Seven of these stiffen the perforated 2 mm galvanised work floor of a sandblast cabinet, each under a plain band 30 mm wide that runs from front to rear. Measured from the middle of the floor's underside, the floor's turned-down front and rear rims begin to bend at 290 mm, and there the ledges that carry the floor lie 12.5 mm below the sheet; they fall inward at 8° and end 279 mm from the middle. One rib must carry 100 kg set down anywhere along it, with abrasive raining past all day, and 21,000 are needed a year.

The whole 100 kg may stand on one rib, so I size it as a beam on two ledges. At mid-span the moment is 981 N × 580 mm / 4 = 142 N·m. A channel 28 mm wide and 38 mm deep in 1.2 mm sheet has a section modulus of about 790 mm³, which gives 180 MPa against a yield near 250.

The channel hangs open side down, so grit cannot collect in it. Its 28 mm web stays inside the plain band and is spot-welded to the floor. The length of 580 mm ends where the rims' bends begin.

At each end a nose 15 mm long and 12.5 mm deep stands on the ledge. From there the rib deepens over 100 mm. A load 30 mm from the end puts 28 N·m on about 160 mm³, or 175 MPa, so the taper is no weaker than the middle.

It is laser-cut and folded from galvanised sheet, like the floor it is welded to.

CAD program (build123d, mm):

```python
"""Floor rib. Runs from rim to rim: its noses stand on the front and rear ledges."""

from math import radians, sin, tan
from build123d import *

WIDTH, DEPTH = 1220, 600
SHEET = 1.5  # inside bend radii are one thickness throughout
LEDGE_SEAT = 4.5
FLOOR, FLOOR_SHEET = [size - 2 * (SHEET + LEDGE_SEAT) for size in (WIDTH, DEPTH)], 2
RIB_SHEET = 1.2
RIB = (28, FLOOR[1] - 4 * FLOOR_SHEET, 38)
RIB_NOSE = (15, 12.5)
RIB_TAPER = 100


def sind(angle):
    return sin(radians(angle))


def tand(angle):
    return tan(radians(angle))


def frame(origin, x, z):
    return Location(Plane(origin, x_dir=x, z_dir=z))


def spot(place, x=0, y=0, z=0):
    """A point of a placed piece, in the product."""
    return (place * Pos(x, y, z)).position


def way(place, x=0, y=0, z=1):
    """A direction of a placed piece, in the product."""
    return spot(place, x, y, z) - spot(place)


def contour(corners):
    """A closed wire through corners (x, y) or (x, y, radius)."""
    points, runs = [Vector(c[0], c[1]) for c in corners], []
    for k, (corner, point) in enumerate(zip(corners, points)):
        back, on = (points[k - 1] - point).normalized(), (points[(k + 1) % len(points)] - point).normalized()
        radius, half = corner[2] if len(corner) > 2 else 0, back.get_angle(on) / 2
        crown = point + (back + on).normalized() * (radius / sind(half) - radius) if radius else None
        runs.append((point + back * (radius / tand(half)), crown, point + on * (radius / tand(half))))
    edges = []
    for k, (start, crown, end) in enumerate(runs):
        if (start - runs[k - 1][2]).length > 1e-5:
            edges.append(Edge.make_line(runs[k - 1][2], start))
        if crown is not None:
            edges.append(Edge.make_three_point_arc(start, crown, end))
    return Wire(edges)


def pad(corners, start, end, at=Location(), mode=Mode.ADD, taper=0):
    """Extrudes an outline between two heights."""
    with BuildSketch(Plane(at).offset(start)) as sketch:
        add(Face(contour(corners)))
    return extrude(sketch.sketch, amount=abs(end - start), dir=way(at) * (end - start), taper=taper, mode=mode)


def pocket(corners, start, end, at=Location(), taper=0):
    return pad(corners, start, end, at, Mode.SUBTRACT, taper)


def strip(path, sheet, radius=None):
    """The section of a folded sheet that lies on the left of a path."""
    points = [Vector(*point) for point in path]
    runs = [(b - a).normalized() for a, b in zip(points, points[1:])]
    near, far, inner = [], [], radius or sheet
    for point, a, b in zip(points, [runs[0], *runs], [*runs, runs[-1]]):
        turn, other = a.cross(b).Z, point + Vector(-a.Y - b.Y, a.X + b.X) * (sheet / (1 + a.dot(b)))
        radii = (0, 0) if abs(turn) < 1e-6 else (inner + sheet, inner) if turn > 0 else (inner, inner + sheet)
        near.append((point.X, point.Y, radii[0]))
        far.append((other.X, other.Y, radii[1]))
    return near + far[::-1]


ALONG_X = frame((0, 0, 0), (0, 1, 0), (1, 0, 0))  # sketch in (y, z)
ALONG_Y = frame((0, 0, 0), (1, 0, 0), (0, -1, 0))  # sketch in (x, z), heights toward -y


def channel(width, height, sheet):
    """A U section that hangs under its web."""
    return strip([(width / 2, -height), (width / 2, 0), (-width / 2, 0), (-width / 2, -height)], sheet)


(width, length, height), (nose, depth) = RIB, RIB_NOSE
notch = [(length / 2, -height), (length / 2, -depth), (length / 2 - nose, -depth, 3), (length / 2 - nose - RIB_TAPER, -height)]
with BuildPart() as rib:
    pad(channel(width, height, RIB_SHEET), -length / 2, length / 2, ALONG_Y)
    for turn in (0, 180):
        pocket(notch, -width, width, Rot(0, 0, turn) * ALONG_X)

result = rib.part
```
